Inside a prosthetic hand, the two middle fingers take the closing springs and the opening pull. Design the lever at the heart of each. Datum: the knuckle shaft; x toward the fingertips, y toward the palm.

- Shaft: 5.0 mm square with 0.5 mm corner radii.
- Opening pin, 3.96 mm, at (−1.4, −16.4): up to 100 N.
- Spring pin, 3.96 mm, at (2.8, 13.2): 92 N toward the wrist. The spring's 10.6 mm coils start 4.8 mm from this pin, on its wrist side, and reach 1.8 mm into the lever's plane. To open the hand, the lever turns 30°, which takes this pin toward the fingertips.
- A plastic finger is glued on from x = 9. It is about 15 mm thick, centred on (9, −11) and (27, −6).
- The fingertip, at (48, 40), must bear 10 N sideways, and knocks.
- The glove traps sweat. 300 a year.

All the interfaces lie in one plane, so the lever is a flat piece, laser-cut from 2 mm sheet. The square is then broached to 5.08 mm and the pin holes are reamed to 4.1 mm.

The spring's coils decide the upper crank. A straight arm from shaft to pin would run into them as the hand opens. This one starts from a heel 6.5 mm toward the fingertip and leans back to the pin. Its 7.2 mm eye stays 1.2 mm short of the coils. The arm below the eye comes closer: with the hand wide open, its edge clears the coils' envelope by only 0.05 mm and their round wire by about 0.3 mm, so that edge must not be cut oversize.

The tang in the plastic finger is 6 mm wide and follows its centre for about 27 mm, which gives length for the glue. A sideways 10 N at the fingertip acts 51 mm along the tang from its root: 10 × 51 / (6 × 2² / 6) = about 130 MPa in bending, with some twist on top. Soft stainless would have little left for knocks, so it is 420, hardened. In sweat, 420 pits more readily than the soft grades, so it is tempered low, cleaned of all scale and passivated, and looked over for pits whenever the glove is changed.

CAD program (CadQuery, mm):

```python
"""Inner finger core. Its two cranks take the pull link and the grip springs.
The origin lies at the wrist, 80 mm from the knuckle shaft and 3 mm nearer the back of the hand; x points toward the wrist, y toward the palm."""

import math
import cadquery as cq


def polar(radius, angle, about=(0, 0)):
    return about[0] + radius * math.cos(math.radians(angle)), about[1] + radius * math.sin(math.radians(angle))


def bearing(a, b):
    return math.degrees(math.atan2(b[1] - a[1], b[0] - a[0]))


def acos(value):
    return math.degrees(math.acos(value))


PIN_HOLE = 4.1
KNUCKLE = (-80, 3)
CORE_T = 2
TANG_W = 6
FINGER_SHAFT_A = 5
FINGER_SHAFT_CORNER = 0.5
FINGER_SQUARE = FINGER_SHAFT_A + 0.08, FINGER_SHAFT_CORNER
INNER_TANG = [(-88, -7), (-114, -0.5)]
PULL_CRANK = 16.5
PULL_ANGLE = -85
SPRING_CRANK = 13.5
SPRING_ANGLE = 102
PULL_PIN_AT = polar(PULL_CRANK, PULL_ANGLE, KNUCKLE)
SPRING_PIN_AT = polar(SPRING_CRANK, SPRING_ANGLE, KNUCKLE)
SPRING_BOSS = 3.6


def lobed(*circles):
    """The outline that a taut band makes round circles (x, y, r), given anticlockwise."""
    pairs = list(zip(circles, circles[1:] + circles[:1]))
    normals = [bearing(a, b) - acos((a[2] - b[2]) / math.dist(a[:2], b[:2])) for a, b in pairs]
    outline = cq.Workplane("XY").moveTo(*polar(circles[0][2], normals[0], circles[0]))
    for (a, b), normal, following in zip(pairs, normals, normals[1:] + normals[:1]):
        turn = (following - normal) % 360
        outline = outline.lineTo(*polar(b[2], normal, b)).threePointArc(
            polar(b[2], normal + turn / 2, b), polar(b[2], normal + turn, b)
        )
    return outline.close()


def square_hole(across, corner):
    return cq.Workplane("XY").center(*KNUCKLE).rect(across, across).extrude(CORE_T).edges("|Z").fillet(corner)


def tang(line, width=TANG_W):
    return lobed(*[(*end, width / 2) for end in line])


heel = KNUCKLE[0] - 6.5, KNUCKLE[1], SPRING_BOSS  # the springs' crank leans clear of their coils
core = (
    lobed((*PULL_PIN_AT, 4), (*KNUCKLE, 5.6), heel, (*INNER_TANG[0], TANG_W / 2))
    .extrude(CORE_T)
    .union(lobed(heel, (*SPRING_PIN_AT, SPRING_BOSS)).extrude(CORE_T))
    .union(tang(INNER_TANG).extrude(CORE_T))
)

inner_corners = [
    cq.selectors.NearestToPointSelector((KNUCKLE[0] + dx, KNUCKLE[1] + dy, CORE_T / 2))
    for dx, dy in ((-10, -6), (0, 5.6))
]
core = core.edges("|Z").edges(inner_corners[0] + inner_corners[1]).fillet(1.2)

core = core.cut(square_hole(*FINGER_SQUARE))
core = core.cut(
    cq.Workplane("XY").pushPoints([PULL_PIN_AT, SPRING_PIN_AT]).circle(PIN_HOLE / 2).extrude(CORE_T)
)

result = core
```
